Joins a round robot coupling to the square upright of a gripper. Datum: the axis at the upright's top end, z up, mm.
- Upright: 76.2 square, M8 threads at (±19.05, ±19.05), screwed from above. Two Ø10 x 6 sleeves, half in each part, at (19.05, 19.05) and (-19.05, -19.05).
- Two bracket plates, 10 thick and 117 wide, on the upright's faces at y ±38.1 to ±48.1. Their top edges stand 3 above its end and have M5 threads at x ±22 and ±35.
- Two 4 mm hoses come round the rim at -y and pass below it through a notch, 26 wide, in the middle of that plate's top edge. One leaves at +y through the other plate's notch.
- Coupling on the upper face: recess Ø80 x 3; six M8 screws from above at r 50 from 30°; two 8 mm dowels at r 50, 0° and 180°. Its lock comes down to 1 mm above that face, within Ø26.
- Load: 45 N m of tilt, plus knocks.
- Room: Ø160, 25 high. Keep it light. 50 a year.

Heads of the upright's screws must vanish below the coupling. A Ø70 dish, 13 deep, hides the 8 mm heads with room to spare and leaves 8 mm of metal under them: 21 mm in all. The dish also opens the spigot's middle for the lock, which comes down lower than the spigot's top.

The part is a Ø150 disc in 6061, turned and then milled. Its Ø79.9 spigot, 2.5 high, enters the coupling's recess with 0.1 play. M8 threads run right through. The dowels are pressed in and, with less play, set the coupling's place.

Two grooves 10.6 wide and 3 deep take the bracket plates' top edges. The groove's floor takes a plate's push, and its M5 screws, whose heads sink 8 mm, take the pull. From the middle of each groove a relief, 48 wide and as deep, runs out to the rim and gives the hoses more room.

Underneath, a ring-shaped hollow 10 wide and 17 deep near the rim takes out about 0.18 kg where no screw passes. It leaves 4 mm of top face.

The part in CadQuery (millimetres):

```python
"""Adapter."""

import math
import cadquery as cq


def polar(radius, angle):
    return radius * math.cos(math.radians(angle)), radius * math.sin(math.radians(angle))


def ring_of(radius, count, start=0):
    return [polar(radius, start + k * 360 / count) for k in range(count)]


def corners(x, y):
    return [(x, y), (-x, y), (-x, -y), (x, -y)]


def tan(angle):
    return math.tan(math.radians(angle))


CLEAR = {2: 2.4, 2.5: 2.9, 3: 3.4, 4: 4.5, 5: 5.5, 6: 6.6, 8: 8.7}
SINK = {2: 4.2, 3: 6, 4: 8, 5: 9.5, 6: 11, 8: 13.6}  # counterbores
POINT = 140
LEAD = 0.5  # lead-in chamfer
CHANGER_D = 150
CHANGER_TURN = 30  # against the bracket
BOLT_R = 50
BOLTS = ring_of(BOLT_R, 6, CHANGER_TURN)
DOWELS = ring_of(BOLT_R, 2, CHANGER_TURN - 30)
DOWEL_D = 8
DOWEL_HOLE = 11
DOWEL_LEAD = 0.3
DOWEL_PRESS = 0.03
SPIGOT_D = 80
SPIGOT_H = 2.5
SPIGOT_PLAY = 0.1
PROFILE = 76.2
SLOT_PITCH = 38.1
HALF, SLOT_AT = PROFILE / 2, SLOT_PITCH / 2
CORES = corners(SLOT_AT, SLOT_AT)
ADAPTER_H = 21
PLATE_T, GROOVE_DEEP, GROOVE_PLAY, RELIEF_W = 10, 3, 0.6, 48
CENTRING_AT = CORES[::2]
CENTRING_D = 10
CENTRING_L = 6
DISH_D, DISH_DEEP, DISH_HOLE = 70, 13, 25  # the dish takes the lock's lower end and four screw heads
HOLLOW_R, HOLLOW_W, HOLLOW_DEEP = 67, 10, 17  # lightening ring under the adapter
WALL_AT = HALF + PLATE_T / 2
CHEEK_TOP_SCREWS = (-35, -22, 22, 35)
CHEEK_SINK = 8


def reamed(d, depth):
    """A blind dowel hole with its lead-in."""
    r = d / 2
    return (
        cq.Workplane("XZ")
        .polyline([
            (0, 0),
            (r + DOWEL_LEAD, 0),
            (r, -DOWEL_LEAD),
            (r, -depth),
            (0, -depth - r / tan(POINT / 2)),
        ])
        .close()
        .revolve(360, (0, 0), (0, 1))
    )


def centring(d, depth):
    """A flat-bottomed hole up from the underside, with its lead-in."""
    r = d / 2
    return (
        cq.Workplane("XZ")
        .polyline([(0, 0), (r + DOWEL_LEAD, 0), (r, DOWEL_LEAD), (r, depth), (0, depth)])
        .close()
        .revolve(360, (0, 0), (0, 1))
    )


ADAPTER_SCREWS = [(x, y) for y in (-WALL_AT, WALL_AT) for x in CHEEK_TOP_SCREWS]

spigot = (
    cq.Workplane("XY")
    .circle((SPIGOT_D - SPIGOT_PLAY) / 2)
    .extrude(ADAPTER_H + SPIGOT_H)
    .faces(">Z")
    .chamfer(LEAD)
)
grooves = (
    cq.Workplane("XY")
    .pushPoints([(0, WALL_AT), (0, -WALL_AT)])
    .rect(CHANGER_D + 20, PLATE_T + GROOVE_PLAY)
    .extrude(GROOVE_DEEP)
)
reliefs = (
    cq.Workplane("XY")
    .pushPoints([(0, WALL_AT + 25), (0, -WALL_AT - 25)])
    .rect(RELIEF_W, 50)
    .extrude(GROOVE_DEEP)
)
hollow = (
    cq.Workplane("XY")
    .circle(HOLLOW_R + HOLLOW_W / 2)
    .circle(HOLLOW_R - HOLLOW_W / 2)
    .extrude(HOLLOW_DEEP)
)

adapter = (
    cq.Workplane("XY")
    .circle(CHANGER_D / 2)
    .extrude(ADAPTER_H)
    .union(spigot)
    .cut(grooves)
    .cut(reliefs)
    .cut(hollow)
    .copyWorkplane(cq.Workplane("XY", origin=(0, 0, ADAPTER_H + SPIGOT_H)))
    .cboreHole(DISH_HOLE, DISH_D, DISH_DEEP + SPIGOT_H)
    .pushPoints(CORES)
    .hole(CLEAR[8])
)
for x, y in CENTRING_AT:
    adapter = adapter.cut(centring(CENTRING_D - DOWEL_PRESS, CENTRING_L / 2).translate((x, y, 0)))
for x, y in DOWELS:
    adapter = adapter.cut(reamed(DOWEL_D - DOWEL_PRESS, DOWEL_HOLE).translate((x, y, ADAPTER_H)))

result = (
    adapter
    .copyWorkplane(cq.Workplane("XY", origin=(0, 0, ADAPTER_H)))
    .pushPoints(BOLTS)
    .hole(8)
    .copyWorkplane(cq.Workplane("XY", origin=(0, 0, ADAPTER_H)))
    .pushPoints(ADAPTER_SCREWS)
    .cboreHole(CLEAR[5], SINK[5], CHEEK_SINK)
)
```
